Closes the small clear polycarbonate water tank of a mopping robot for good, and brings three hoses into it. 200,000 a year.

Datum: one corner of the tank's outline at the level of its rim; z up, in mm.
- Tank outline, corners rounded 6: (0, 0), (50, 0), (38, 32), (19, 58), (−10, 55), (−7, 29). Walls 1.6 thick, leaning in 0.6° downward; inside depth 35.6.
- Hose elbows, each with a stem 3 across and 4 long: refill at (14, 48), pump at (0, 46), vent and overflow at (27, 25).
- The pump must be able to draw all but 5 ml.
- Elbows and hoses need the space above z 4.5.
- Tap water with mild cleaner; no pressure beyond the refill's. The robot tilts on door sills, and the joint must not leak onto electronics below.

A tank closed for good over electronics calls for a welded joint, so the lid is the same polycarbonate as the tank. The plate is 1.6 mm thick, like the walls, and follows the outline. A rim 2 mm deep fits inside the walls with 0.1 mm of play and places the lid for welding. A plate that lies flat on the walls has nothing to start an even melt, so an ultrasonic weld can leave gaps that leak. The underside therefore has an unbroken ridge along the middle of the wall, 0.8 mm in from the outline: triangular, 0.5 mm high and 60° at the tip. It melts first and spreads over the top of the wall.

Each elbow gets a boss 6 mm across that rises 2.4 mm above the plate. With the plate's own thickness this makes a bore 4 mm deep, the length of the stem. The bore is 3.05 mm, so the stem slides in and is bonded.

The pump's port continues down as a dip tube, 6.4 mm across at the top. It ends 1.6 mm above the tank's floor. The inside measures about 2,100 mm², so 2,100 × 1.6 = 3.4 ml stays behind. Its bore narrows upward from 3.6 mm, as draft for a long core pin.

All features draw straight, so a two-plate mould parted at the plate's underside makes it.

The model, in build123d:

```python
"""Tank lid. The brief's datum lies at (110, 49, 61) here; z is up in both."""

import math
from build123d import *

DRAFT = 0.6
LEAD_IN = 0.4  # chamfer at the mouth of a seat
FLOOR_TOP = 23.5
TANK_OUTLINE = [(110, 49), (160, 49), (148, 81), (129, 107), (100, 104), (103, 78)]
TANK_TOP = 61
TANK_PORTS = [(124, 97), (110, 95), (137, 74)]
ELBOW_D = 3
ADD = Mode.ADD
CUT = Mode.SUBTRACT


def disc(d, at=(0, 0)):
    return Face(Wire.make_circle(d / 2, Plane(origin=(*at, 0))))


def shape(*corners, r=0):
    """A closed outline. A corner is (x, y) or (x, y, radius); ("arc", x, y) between two corners bends that side through the point."""
    edges, ends, n = [], [], len(corners)
    for k, c in enumerate(corners):
        before, after = corners[k - 1], corners[(k + 1) % n]
        if c[0] == "arc":
            ends.append(None)
            continue
        p, radius = Vector(c[:2]), c[2] if len(c) > 2 else r
        if radius and "arc" not in (before[0], after[0]):
            u, v = (Vector(before[:2]) - p).normalized(), (Vector(after[:2]) - p).normalized()
            half = math.acos(u.dot(v)) / 2
            ends.append((p + u * (radius / math.tan(half)), p + (u + v).normalized() * (radius / math.sin(half) - radius), p + v * (radius / math.tan(half))))
        else:
            ends.append((p, None, p))
    for k, end in enumerate(ends):
        if end is None:
            continue
        if end[1] is not None:
            edges.append(Edge.make_three_point_arc(*end))
        after = ends[(k + 1) % n]
        if after is None:
            edges.append(Edge.make_three_point_arc(end[2], corners[(k + 1) % n][1:], ends[(k + 2) % n][0]))
        elif (after[0] - end[2]).length > 1e-6:
            edges.append(Edge.make_line(end[2], after[0]))
    face = Face(Wire(edges))
    return face if face.normal_at().Z > 0 else -face


def prism(sketch, start, end, taper=DRAFT, on=Plane.XY):
    """The sketch, true at height start, run to height end and narrowing by the taper."""
    face = Pos(0, 0, start) * sketch
    solid = Solid.extrude(face, (0, 0, end - start))
    if taper:
        sides = [f for f in solid.faces() if abs(f.normal_at().Z) < 0.01]
        solid = solid.draft(sides, Plane(origin=(0, 0, start), z_dir=(0, 0, math.copysign(1, end - start))), taper)
    return on * solid


def pad(sketch, start, end, taper=DRAFT, on=Plane.XY, mode=ADD):
    """Extrudes a sketch, or a list of them, with draft."""
    add([prism(s, start, end, taper, on) for s in (sketch if isinstance(sketch, list) else [sketch])], mode=mode)


def pocket(sketch, start, end, taper=DRAFT, on=Plane.XY):
    pad(sketch, start, end, taper, on, CUT)


def posts(places, d, start, end, taper=DRAFT, on=Plane.XY):
    pad([disc(d, at) for at in places], start, end, taper, on)


def holes(places, d, start, end, taper=0, on=Plane.XY):
    pocket([disc(d, at) for at in places], start, end, taper, on)


def lathe(*profile, at=(0, 0), r=0):
    """A solid of revolution about Z from corners (radius, z)."""
    return Pos(*at) * Solid.revolve(Plane.XZ * shape(*profile, r=r), 360, Axis.Z)


def seats(places, d, mouth, floor, edge=LEAD_IN):
    """Bores for the elbows' stems, with a lead-in at the mouth."""
    throat = mouth + math.copysign(edge, floor - mouth)
    add([lathe((0, mouth), (d / 2 + edge, mouth), (d / 2, throat), (d / 2, floor), (0, floor), at=at) for at in places], mode=CUT)


def offset_outline(face, grow):
    grown = Face(face.outer_wire().offset_2d(grow)) if grow else face
    return grown if grown.normal_at().Z > 0 else -grown


LID_WALL = 1.6
PORT_TOP = TANK_TOP + LID_WALL + 2.4


def tank_outline(grow=0):
    return offset_outline(shape(*TANK_OUTLINE, r=6), grow)


top = TANK_TOP + LID_WALL
with BuildPart() as lid:
    pad(tank_outline(), TANK_TOP, top, 0)
    pad(tank_outline(-LID_WALL - 0.1) - tank_outline(-LID_WALL - 1.3), TANK_TOP, TANK_TOP - 2, 0)
    pad(tank_outline(0.3 - LID_WALL / 2) - tank_outline(-0.3 - LID_WALL / 2), TANK_TOP, TANK_TOP - 0.5, 30)  # the ridge that starts the weld, along the middle of the tank's wall
    posts(TANK_PORTS, ELBOW_D + 3, top, PORT_TOP)
    posts(TANK_PORTS[1:2], 6.4, TANK_TOP, FLOOR_TOP + 3.5)  # the pump's dip tube
    holes(TANK_PORTS[1:2], 3.6, FLOOR_TOP + 3.5, TANK_TOP, DRAFT)
    seats(TANK_PORTS, ELBOW_D + 0.05, PORT_TOP, TANK_TOP)

result = lid.part
```
